- Carries the therapist's emergency stop button on the outside of a leg press's side frame, and marks it so that it is found at a glance.
- Button: standard 22 mm type, 40 mm red head, 29.5 mm collar, panel nut 29 mm across. It must not turn in its mounting when twisted to release.
- Behind it the frame, a 31.75 mm aluminium plate, has a 46 mm through hole for the contact blocks. Two M4 threads, 9 mm deep, lie 30 mm to either side of the hole's centre.
- ISO 13850 asks for a yellow background behind the red head.
- Struck with the palm; indoor use, wiped with disinfectant.
- 40 needed a year.

The contact blocks need a 46 mm hole, far too large to clamp a 22 mm button, so a plate has to bridge it. A disc of 3.04 mm 5052 does this. It is cut by laser and powder coated yellow.

The centre hole is 22.3 mm for the button's thread. If it were plain round, only the panel nut's grip would keep the button from turning, and blows and twists can slacken that. So the hole has the standard notch at the top, midway between the screws: 3.2 mm wide, its floor 24.1 mm from the hole's opposite edge. The button must have the lug that fits it. Two countersunk M4 screws, 30 mm from the centre, stop the disc turning when the head is twisted. Their heads are 9 mm across, so they sit between the frame's hole, at 23 mm radius, and the disc's edge.

The diameter of 76 mm leaves 3.5 mm of metal outside the screw heads. It also shows a yellow ring 18 mm wide round the red head. With the screws flush, the face wipes clean.

CAD program (FreeCAD, mm):

```python
"""Emergency plate."""

import FreeCAD as App
import Part
from FreeCAD import Vector

DECK_T = 3.04
CLEAR = {3: 3.4, 4: 4.5, 5: 5.5, 6: 6.6, 8: 9.0, 10: 11.0, 12: 13.5}
EMERGENCY_PLATE_D = 76
EMERGENCY_SCREW_X = 30
EMERGENCY_D = 22  # IEC 60947-5-1
EMERGENCY_NOTCH = (3.2, 24.1)  # width, and from its floor to the hole's opposite edge
Z = Vector(0, 0, 1)
SIDES = (1, -1)


def rod(point, way, d, length):
    return Part.makeCylinder(d / 2, length, point, way)


def countersunk(shape, points, way, m, depth):
    for p in points:
        shape = shape.cut(rod(p, way, CLEAR[m], depth))
        shape = shape.cut(Part.makeCone(1.12 * m, m / 2, 0.62 * m, p, way))
    return shape


plate = rod(Vector(0, 0, -DECK_T), Z, EMERGENCY_PLATE_D, DECK_T)
plate = plate.cut(rod(Vector(0, 0, -DECK_T), Z, EMERGENCY_D + 0.3, DECK_T))
# the notch for the button's lug; -y is the top when mounted
notch_y = EMERGENCY_NOTCH[1] - (EMERGENCY_D + 0.3) / 2
plate = plate.cut(Part.makeBox(EMERGENCY_NOTCH[0], notch_y, DECK_T, Vector(-EMERGENCY_NOTCH[0] / 2, -notch_y, -DECK_T)))
plate = countersunk(plate, [Vector(s * EMERGENCY_SCREW_X, 0, 0) for s in SIDES], -Z, 4, DECK_T)

result = plate.removeSplitter()
Part.show(result)
```
